At the rear of each track a pair of rollers turns the belt forward on to its top run. They need a fixed axle through the side frame.

Distances are from the track's middle, the same both ways:

- Frame plates from 35 to 40 mm, with 20.3 mm holes. The axle must keep them apart.
- On each side a 10 mm sleeve, then a roller on two bearings of 20 mm bore, from 50 to 84 mm. The middle of the roller is at 67 mm.
- A 3 mm washer and a standard nut about 15 mm high clamp the inner rings.
- The belt presses with 1,600 N at full drive, shared by both rollers.
- Outer rollers come off whenever a track is changed, in muddy conditions. 200 axles a year.

With 800 N on each roller and 27 mm from its middle to the plate's outer face, the bending moment is 22 N·m. In a 20 mm axle that is 28 MPa, so C45 turned from bar has ample strength, and the bearing bore sets the size.

A collar 26 mm in diameter and 70 mm long sits between the plates. The nuts draw sleeves and plates against it, which fixes the gap and the axle's place at once.

The seats are 19.96 mm, so that bearings slide on by hand. They stop at 83 mm, 1 mm inside the outer bearing's face. The washer thus always presses on the ring and never on the axle's shoulder.

Beyond the seats comes an M16 x 1.5 thread with a 4 mm relief. The ends reach 103 mm, which gives the nut its full height. The axle is zinc plated off the seats.

CAD program (build123d, mm):

```python
"""Roller axle."""

from build123d import *

SLIP = 0.04
WHEEL_OFFSET = 67
B6204 = (20, 47, 14)
BEARING_SPAN = 34
AXLE_SEAT = WHEEL_OFFSET + BEARING_SPAN / 2  # from the track's middle to the washers
AXLE_THREAD = 16
RELIEF_W = 4
AXLE_COLLAR = 26
WASHER_T, IDLER_WASHER_T = 3, 5  # the second is for another axle, and does not shape this one
AXLE_END, IDLER_END = (AXLE_SEAT + washer + 16 for washer in (WASHER_T, IDLER_WASHER_T))
FRAME_GAP = 70
ON = (Align.CENTER, Align.CENTER, Align.MIN)


def rims(part, d, *heights):
    """The round edges of that diameter about z, at those heights."""
    return [e for e in part.edges().filter_by(GeomType.CIRCLE) if abs(2 * e.radius - d) < 1e-3 and any((e.arc_center - Vector(0, 0, z)).length < 1e-3 for z in heights)]


seat = B6204[0] - SLIP
inner = AXLE_END
outer = AXLE_END
collar = AXLE_COLLAR

with BuildPart() as p:
    with Locations((0, 0, -inner)):
        Cylinder(AXLE_THREAD / 2, inner + outer, align=ON)
    with Locations((0, 0, -AXLE_SEAT + 1 - RELIEF_W / 2), (0, 0, AXLE_SEAT - 1 + RELIEF_W / 2)):
        Cylinder(AXLE_THREAD, RELIEF_W, mode=Mode.SUBTRACT)
    with Locations((0, 0, -inner)):
        Cylinder(AXLE_THREAD / 2 - 1.15, inner + outer, align=ON)
    Cylinder(seat / 2, 2 * AXLE_SEAT - 2)
    if collar:
        Cylinder(collar / 2, FRAME_GAP)
    chamfer(rims(p, AXLE_THREAD, -inner, outer), 1)
    chamfer(rims(p, seat, 1 - AXLE_SEAT, AXLE_SEAT - 1) + rims(p, collar, -FRAME_GAP / 2, FRAME_GAP / 2), 0.8)

result = p.part
```
